Design the wall that closes the foot of a driverless truck's cabinet on its front and both sides. Heights are from the floor, x from the cabinet's open rear face.

- Outside it lies flush with the covers above: 660 mm wide, front face at x = -340, corners R80. Side covers start at 206 mm, the front panel at 205.
- The base plate, 20 to 75 mm high, joins your side walls between x = -112 and 0. Two castor shelves at 128 to 148 mm join the front corners. All are trimmed to your inner face.
- The castors are rated 400 kg each, and the shelves pass part of that to you. Pallets and other trucks will knock this wall.
- At each corner a scanner lead with an M12 plug passes inward at 172 mm height, 40 degrees round from the side wall's normal toward the front.
- Stay at least 30 mm off the floor.

300 a year.

The wall carries castor load and takes knocks, so it's structure, not trim. I use 8 mm S235, which welds readily to the base plate and shelves.

One strip runs round all three sides. It's 170 mm high and about 1,259 mm long when flat, and it leaves no seam at the corners, where knocks land. The corners are rolled to R72 inside, R80 outside, to match the covers.

The lower edge is at 35 mm and the upper at 205, which leaves 1 mm under the side covers and meets the front panel. The wall overlaps the base plate by 40 mm of height, enough for a long weld on each side.

Each corner has a 25 mm hole for the lead, which lets the M12 plug through with room for a grommet. The holes are drilled after rolling, because a hole cut in the flat strip would stretch out of round in the bend.

The part in FreeCAD (millimetres):

```python
"""Skirt. Its lower edge lies on z = 0, which is 35 above the floor; x and y are as on the truck."""

import math
import FreeCAD as App
import Part
from FreeCAD import Vector

FRONT = -340
HALF = 330  # half the cabinet's width
CORNER = 80
BASE_LOW, BASE_TOP, SKIRT_T = 35, 205, 8
CORNER_X, CORNER_Y = FRONT + CORNER, HALF - CORNER  # centre of the front corner
SCANNER_TURN = 130
SCANNER_WAY = Vector(math.cos(math.radians(SCANNER_TURN)), math.sin(math.radians(SCANNER_TURN)), 0)
SKIRT_LEAD_HOLE = 25  # passes a scanner's M12 plug
SCANNER_LEAD_Z = 172


def rounded_block(front, back, half, radius):
    """A block as high as the skirt, with its two upright front edges rounded."""
    block = Part.makeBox(back - front, 2 * half, BASE_TOP - BASE_LOW, Vector(front, -half, 0))
    corners = [e for e in block.Edges if e.CenterOfMass.x < front + 1 and abs(e.CenterOfMass.y) > half - 1]
    return block.makeFillet(radius, corners)


outside = rounded_block(FRONT, 0, HALF, CORNER)
inside = rounded_block(FRONT + SKIRT_T, 10, HALF - SKIRT_T, CORNER - SKIRT_T)
skirt = outside.cut(inside)

for s in (1, -1):
    mouth = Vector(
        CORNER_X + CORNER * SCANNER_WAY.x,
        s * (CORNER_Y + CORNER * SCANNER_WAY.y),
        SCANNER_LEAD_Z - BASE_LOW,
    )
    along = Vector(-SCANNER_WAY.x, -s * SCANNER_WAY.y, 0)
    skirt = skirt.cut(Part.makeCylinder(SKIRT_LEAD_HOLE / 2, SKIRT_T + 3, mouth, along))

result = skirt
Part.show(result)
```
